- Holds a gearmotor behind a gear case and keeps the worm's rear bearing in place, in the head of a therapy machine.
- Datum: the gear case's flat rear face, on the worm's axis; x rearward, z up.
- The case has a 30 mm bore. The bearing in it, 30 mm outside, ends at x = -14.5. It may have 0.1 mm of end play and takes 1.1 kN rearward; its turning ring is 16.4 mm across.
- An 18 mm coupling turns between x = -12.5 and 14.5.
- Gearmotor: pilot 21.9 mm, 1 mm long; case 40 wide, 32 deep, z from -38 to 20; four M4 bolts at y = ±14, z = -30.1 and 13.9, which end in the gear case.
- The worm must stay held while the motor is off. For this the case's rear face has two more M4 threads, at y = ±12.5, z = -17.1.
- A cover screws on from each side with M3 at x = 30, z = 11.9, seated at y = ±24.
- A circuit board's top edge lies at z = -40.
- 300 a year.

Bearing seat, motor pilot and cover seats must agree, so I mill them from one block of 6061 in two set-ups. The covers' threads are drilled and tapped from either side, in two more.

A spigot of 29.96 mm enters the case's bore for 14.4 mm and stops 0.1 mm short of the bearing, which sets the end play without shims. The 22 mm bore through it clears the coupling by 2 mm all round, centres the motor's pilot and keeps the spigot's face off the bearing's turning ring.

The plate is 16 mm thick: the coupling ends at 14.5, the pilot takes the last millimetre, and 0.5 mm stays free. It is 48 mm wide and 56 high, and ends 4 mm above the board.

The motor's four bolts pass through 4.5 mm holes. Two more M4 screws, sunk 7 mm under the motor's face, hold the plate and the worm when the motor is off. Two cheeks, 3.5 mm thick, reach 21 mm back beside the motor with 0.5 mm of air, and carry the threads for the covers.

The model, in build123d:

```python
"""Motor mount. x to the rear, z up; the origin lies 48 mm ahead of the gear case's rear face and 48.1 mm below the worm's axis."""

import math
from build123d import *

SHELL_SCREWS = [(-21, 51), (39, 50), (78, 60), (40, 10), (-20, -30)]
MODULE = 1.5
TEETH = 50
WORM_D = 21
HELIX = math.degrees(math.asin(MODULE / WORM_D))
WHEEL_D = MODULE * TEETH / math.cos(math.radians(HELIX))
WORM_Z = round((WHEEL_D + WORM_D) / 2, 1)
WORM_SEAT = 24.5
WORM_BEARING = (10, 30, 9)
WORM_STOP = WORM_SEAT + WORM_BEARING[2]
END_PLAY = 0.1
FRAME_SIDE = 24
FRAME_REAR = 48
MOTOR_FACE = 64
GEARBOX_W = 40
MOTOR_BOLTS = [(y, z) for y in (-14, 14) for z in (18, 62)]
MOUNT_SCREWS, MOUNT_SINK = [(-12.5, 31), (12.5, 31)], 7
MOUNT_LOW, MOUNT_TOP, MOUNT_BORE, CHEEK_END, CHEEK_LOW = 12, 68, 22, 85, 52
SPIGOT_END = WORM_STOP + END_PLAY
CLEAR = {3: 3.4, 4: 4.5, 5: 5.5, 6: 6.6, 8: 9}
COUNTERBORE_M4 = 7.5
UP = (Align.CENTER, Align.CENTER, Align.MIN)
X = Vector(1, 0, 0)
Y = Vector(0, 1, 0)


def on(place, way):
    return Plane(origin=place, z_dir=way).location


def block(x, y, z, mode=Mode.ADD):
    with Locations((sum(x) / 2, sum(y) / 2, sum(z) / 2)):
        Box(abs(x[1] - x[0]), abs(y[1] - y[0]), abs(z[1] - z[0]), mode=mode)


def pins(places, way, d, length, end_d=None, mode=Mode.ADD):
    with Locations(*[on(p, way) for p in places]):
        if end_d is None:
            Cylinder(d / 2, length, align=UP, mode=mode)
        else:
            Cone(d / 2, end_d / 2, length, align=UP, mode=mode)


def holes(places, way, d, depth, lead_in=0.0):
    pins(places, way, d, depth, mode=Mode.SUBTRACT)
    if lead_in:
        pins(places, way, d + 2 * lead_in, lead_in + 0.2, d - 0.4, mode=Mode.SUBTRACT)


MOUNT_SHELL_SCREWS = [(x, z) for x, z in SHELL_SCREWS if x > FRAME_REAR]

spigot, inner = WORM_BEARING[1] - 0.04, GEARBOX_W / 2 + 0.5
with BuildPart() as mount:  # its spigot holds the worm's rear bearing
    block((FRAME_REAR, MOTOR_FACE), (-FRAME_SIDE, FRAME_SIDE), (MOUNT_LOW, MOUNT_TOP))
    for side in (-1, 1):
        block((MOTOR_FACE, CHEEK_END), (side * inner, side * FRAME_SIDE), (CHEEK_LOW, MOUNT_TOP))
        holes([(x, side * inner, z) for x, z in MOUNT_SHELL_SCREWS], Y * side, 3, FRAME_SIDE - inner)
    pins([(SPIGOT_END + 0.5, 0, WORM_Z)], X, spigot, FRAME_REAR - SPIGOT_END - 0.5)
    pins([(SPIGOT_END, 0, WORM_Z)], X, spigot - 1, 0.5, spigot)
    holes([(WORM_STOP, 0, WORM_Z)], X, MOUNT_BORE, MOTOR_FACE - WORM_STOP)
    holes([(MOTOR_FACE, y, z) for y, z in MOTOR_BOLTS + MOUNT_SCREWS], -X, CLEAR[4], MOTOR_FACE - FRAME_REAR)
    holes([(MOTOR_FACE, y, z) for y, z in MOUNT_SCREWS], -X, COUNTERBORE_M4, MOUNT_SINK)

result = mount.part
```
